- **Purpose:** lift a drone's compass away from the power leads in the arm below.
- **Below:** a flat seat, 18 × 44 mm, 26 mm above the arm's axis. An M5 stud stands 24.5 mm out of it.
- **Above:** the compass has a 14 mm round foot with an M5 thread 10 mm deep. Its 66 mm disc begins 5 mm above that foot.
- **Height wanted:** compass foot at least 40 mm and at most 55 mm above the arm's axis.
- **Load:** the 50 g compass in a 10 g stop, 5 N sideways.
- **Surroundings:** rain and rotor vibration; nothing magnetic near the compass.
- **Yearly need:** 120.

Distance from the leads sets the height. At 16 mm the compass's foot stands 42 mm above the arm's axis. The stud then still projects 8.5 mm, which fits the compass's 10 mm thread.

An M5 thread runs right through, so mast and compass both screw onto the one stud and no other fastener is needed.

The base is a 35 mm flange, 3 mm thick with a bevelled edge. From it a cone narrows from 16 to 8 mm. The top keeps a 1.5 mm wall round the thread, ample for 5 N.

Aluminium 6061 does not disturb the compass. The shape is round throughout, so it is turned, tapped and parted off the bar, then tumbled and anodised black.

CAD program (CadQuery, mm):

```python
"""Mast. z = 0 is the flange's underside, which lies on the seat, 26 mm above the arm's axis."""

import cadquery as cq

MAST_H = 16

# rows of (diameter, place along the axis)
MAST_OUTSIDE = [(35, 0), (35, 2), (33, 3), (16, 3), (8, MAST_H)]
inside = [(5, 0), (5, MAST_H)]

result = (
    cq.Workplane("XZ")
    .polyline([(d / 2, z) for d, z in [*MAST_OUTSIDE, *reversed(inside)]])
    .close()
    .revolve(360, (0, 0), (0, 1))
)
```
